An intermediate gear has to bridge the gap between a reduction gear and the brush roller's gear in a robot vacuum cleaner, without changing the ratio between them. Along one line, the driving pinion (12 teeth, shift +0.2) is 12.6 mm away on one side and the roller's gear (28 teeth, shift +0.2, 1,200 rpm) 18.2 mm away on the other, both with module 0.7 and a 25° pressure angle; it turns on a fixed 2 mm steel pin in 4.8 mm of height, greased and closed in. A jammed roller puts 15 N on each mesh, and 100,000 are needed yearly.

The two distances fix the gear: 24 teeth of module 0.7, with a shift of -0.2 to suit both neighbours. It turns at 1,400 rpm.

An idler is pushed the same way by both meshes, so its pin carries up to 2 x 15 = 30 N. On a bore 2 mm wide and 4.5 mm long that is 3.3 MPa, and only in a jam. Acetal on steel bears it without a bush. The bore is 2.1 mm for free running.

The gear is 4.5 mm wide and keeps 0.3 mm of end play in the 4.8 mm room.

A solid blank would shrink unevenly under the teeth. A ring recess 2.5 mm deep leaves a rim and a hub of about 1.8 mm each on a 2 mm web. It is injection moulded with teeth and bore in the same mould half, so they run true.

CAD program (CadQuery, mm):

```python
"""Idler."""

from math import acos, cos, hypot, pi, radians, sin, tan
import cadquery as cq

SIDES = (1, -1)  # left, right
DRAFT = 1
IDLER = (0.7, 24, -0.2, 25)
WIDE_FACE = 4.5
ROOT_FILLET = 0.3
BACKLASH = 0.08
PIN_D = 2


def teeth(gear, width, gap_first=False):
    """An involute gear, with a tooth on +x, or a gap."""
    module, count, shift, pressure_angle = gear
    angle, pitch = radians(pressure_angle), module * count / 2
    base, root, tip = pitch * cos(angle), pitch - (1.25 - shift) * module, pitch + (0.95 + shift) * module
    thick = (module * (pi / 2 + 2 * shift * tan(angle)) - BACKLASH / 2) / (2 * pitch) + tan(angle) - angle

    def flank(r, s):
        roll = acos(min(base / r, 1))
        half = thick - tan(roll) + roll
        return r * cos(half), s * r * sin(half)

    start = base if base > root + ROOT_FILLET * module else root - 0.02
    x, y = flank(start, 1)
    foot = y * (1 - module / start)  # radial under the base circle
    left, right = [[flank(r, s) for r in (start, (start + 2 * tip) / 3, tip)] for s in SIDES]
    tooth = (
        cq.Workplane("XY")
        .moveTo(*left[0])
        .threePointArc(left[1], left[2])
        .lineTo(*right[2])
        .threePointArc(right[1], right[0])
        .lineTo(x - module, -foot)
        .lineTo(x - module, foot)
        .close()
        .extrude(width)
    )
    body = cq.Workplane("XY").circle(root).extrude(width)
    for i in range(count):
        body = body.union(tooth.rotate((0, 0, 0), (0, 0, 1), i * 360 / count))
    body = (
        body.edges("|Z")
        .filter(lambda e: abs(hypot(e.Center().x, e.Center().y) - root) < 0.001)
        .fillet(ROOT_FILLET * module)
    )
    return body.rotate((0, 0, 0), (0, 0, 1), 180 / count) if gap_first else body


depth = 2.5
draft = depth * tan(radians(DRAFT))
recess = (
    cq.Workplane("XZ")
    .polyline([
        (2.8, WIDE_FACE),
        (5.6, WIDE_FACE),
        (5.6 - draft, WIDE_FACE - depth),
        (2.8 + draft, WIDE_FACE - depth),
    ])
    .close()
    .revolve(360, (0, 0), (0, 1))
)

# Straight hole, formed by a core pin
pin = cq.Workplane("XY").circle((PIN_D + 0.1) / 2).extrude(WIDE_FACE)

result = teeth(IDLER, WIDE_FACE, True).cut(recess).cut(pin)
```
